- Flapping wing of a small clockwork toy, seen from both sides. At mid-stroke it leans out 33.5° from upright.
- Datum: hinge axis, at the middle of the wing's root.
- Hinge: a 1.5 mm steel pin held in two lugs 10.2 mm apart, 10.1 mm from the toy's middle plane.
- Opening in the cover: its inner edge is 0.9 mm inboard of the axis. Its lower edge slopes up and outward at 38° and passes 2.1 mm below the axis, measured square to the slope.
- Drive: a pusher 3.6 mm wide comes down inboard of the hinge. Its underside slopes up and outward at 38° and, at mid-stroke, passes 6.4 mm inboard and 3.2 mm below the axis. It moves 2 mm each way and presses with about 0.1 N to raise the wing, which must fall by its own weight.
- Stops: 15° each way, against a child's hand.
- Pull: 90 N along the wing.
- Reach: within 40 mm of the middle plane at its lowest.
- 200,000 a year.

A wing that falls by its weight needs some mass, so the blade is solid ABS, 2.8 mm thick and 34 mm tall, with edges rounded to 1.2 mm. Leaned out to its lower stop, it reaches 36 mm from the middle plane. It is moulded flat, which lets both faces carry raised dots and veins, and one slide cores the hinge.

The hinge barrel is 3.6 mm round and 9.6 mm long, with a 1.7 mm bore that turns freely on the pin. A 90 N pull loads the two walls beside the pin: 90 / (2 x 0.95 x 9.6) = 5 MPa.

A 7 mm lever points inboard and down. Its rounded end, 2.8 mm across, slides along the pusher's slope, and it thickens from 1.3 to 3.1 mm at the root. Two heels beside the barrel lie flat on the opening's edges at 15°, so a hand's force goes into the cover and never into the lever.

CAD program (CadQuery, mm):

```python
"""Right wing."""

import math
import cadquery as cq


def polar(radius, angle, about=(0, 0)):
    return about[0] + radius * math.cos(math.radians(angle)), about[1] + radius * math.sin(math.radians(angle))


PLAY = 0.2
WING_Y = 10.1
WING_TILT = 33.5
WING_T = 2.8
WING_ROOT_W, WING_ROOT_H, WING_EDGE_R = 9.6, 3.2, 1.2
WING_EDGE = [(7.6, 10.5), (10.2, 18.5), (10.7, 24), (8.3, 30.6), (0.4, 34), (-7, 31), (-9.5, 24.5), (-9, 18.5), (-6.9, 10.5)]  # x, height; from the rear round the tip
WING_DOTS = [(-1.4, 30.4, 1.6), (2.6, 28.8, 2), (-3.8, 26, 1.4), (0.4, 23.2, 1.5), (5, 20.8, 2.4), (-2, 17.4, 1.9),
             (-6, 19, 1.2), (0.8, 11, 1.3), (3.4, 7.4, 1.6), (-1.4, 6.4, 1.3)]  # x, height, diameter
WING_VEINS = [[(-5, 10.6), (0.4, 14.3), (5.9, 11)], [(-2.4, 10.4), (1, 12.4), (5, 9.8)]]
DOT_H, VEIN_W, VEIN_H = 0.4, 0.7, 0.3
BARREL_D = 3.6
HINGE_PIN_D = 1.5
LEVER_L, LEVER_ANGLE, LEVER_T, LEVER_ROOT_T, LEVER_W, LEVER_END_D = 7, 38, 1.3, 3.1, 3.6, 2.8
WINDOW_Y, WINDOW_PLAY = 9.2, 0.3  # its inner edge; room round the hinge
FLAP_STOP = 15  # the pusher's stroke swings the wing 13 degrees each way; just beyond, a heel on either face meets the window's edge
HEEL_W, HEEL_BLEND, SILL_HEEL, TOP_HEEL = 8.4, 5, (1.1, 2.4), (2, 4)  # from and to, along that edge

LEVER_WAY = 270 - WING_TILT - LEVER_ANGLE
LEVER_END = polar(LEVER_L, LEVER_WAY)  # y, z on the left wing


def make_left_wing():
    """x is the hinge, y runs up the blade, z is its underside."""
    wing = (
        cq.Workplane("XY")
        .moveTo(WING_ROOT_W / 2, WING_ROOT_H)
        .spline([*WING_EDGE, (-WING_ROOT_W / 2, WING_ROOT_H)], tangents=[(0.2, 1), (0.2, -1)], includeCurrent=True)
        .lineTo(-WING_ROOT_W / 2 + 0.6, 0)
        .lineTo(WING_ROOT_W / 2 - 0.6, 0)
        .close()
        .extrude(WING_T / 2, both=True)
        .edges()
        .filter(lambda e: abs(e.Center().z) > 1 and e.Center().y > 0.1)
        .fillet(WING_EDGE_R)
    )
    for side in (-1, 1):
        for x, y, d in WING_DOTS:
            radius = (d**2 / 4 + DOT_H**2) / (2 * DOT_H)
            dot = cq.Workplane("XY").sphere(radius, angle1=0 if side > 0 else -90, angle2=90 if side > 0 else 0)
            wing = wing.union(dot.translate((x, y, side * (WING_T / 2 + DOT_H - radius))))
    for start, middle, end in WING_VEINS:
        wing = wing.union(
            cq.Workplane("XY")
            .moveTo(*start)
            .threePointArc(middle, end)
            .offset2D(VEIN_W / 2)
            .extrude(WING_T / 2 + VEIN_H, both=True)
        )
    wing = wing.union(cq.Workplane("YZ").circle(BARREL_D / 2).extrude(WING_ROOT_W / 2, both=True))

    # the heels: each lies flat on its edge of the window at the end of the swing
    sill_way, top_way = 90 - WING_TILT - FLAP_STOP - LEVER_ANGLE, FLAP_STOP - WING_TILT
    sill = [polar(along, sill_way, polar(BARREL_D / 2 + WINDOW_PLAY, sill_way + 90)) for along in SILL_HEEL]
    top = [polar(along, top_way, polar(WING_Y - WINDOW_Y, top_way - 90)) for along in TOP_HEEL]
    heels = (
        cq.Workplane("YZ")
        .polyline([(0, 0), *top, (HEEL_BLEND, 0.2 - WING_T / 2), (HEEL_BLEND, WING_T / 2 - 0.2), *sill[::-1], (0, WING_T / 2)])
        .close()
        .extrude(HEEL_W / 2, both=True)
    )

    lever = (
        cq.Workplane("YZ")
        .center(LEVER_END[0] / 2, LEVER_END[1] / 2)
        .slot2D(LEVER_L + LEVER_T, LEVER_T, LEVER_WAY)
        .extrude(LEVER_W / 2, both=True)
    )
    lever_root = (
        cq.Workplane("YZ")
        .polyline([polar(LEVER_ROOT_T / 2, LEVER_WAY - 90), LEVER_END, polar(LEVER_ROOT_T / 2, LEVER_WAY + 90)])
        .close()
        .extrude(LEVER_W / 2, both=True)
    )
    lever_end = cq.Workplane("YZ").center(*LEVER_END).circle(LEVER_END_D / 2).extrude(LEVER_W / 2, both=True)
    lever = lever.union(lever_root).union(lever_end)

    return wing.union(heels).union(lever).cut(wing_bore())


def wing_bore():
    return cq.Workplane("YZ").circle((HINGE_PIN_D + PLAY) / 2).extrude(WING_ROOT_W / 2, both=True)


result = make_left_wing().mirror("XY")
```
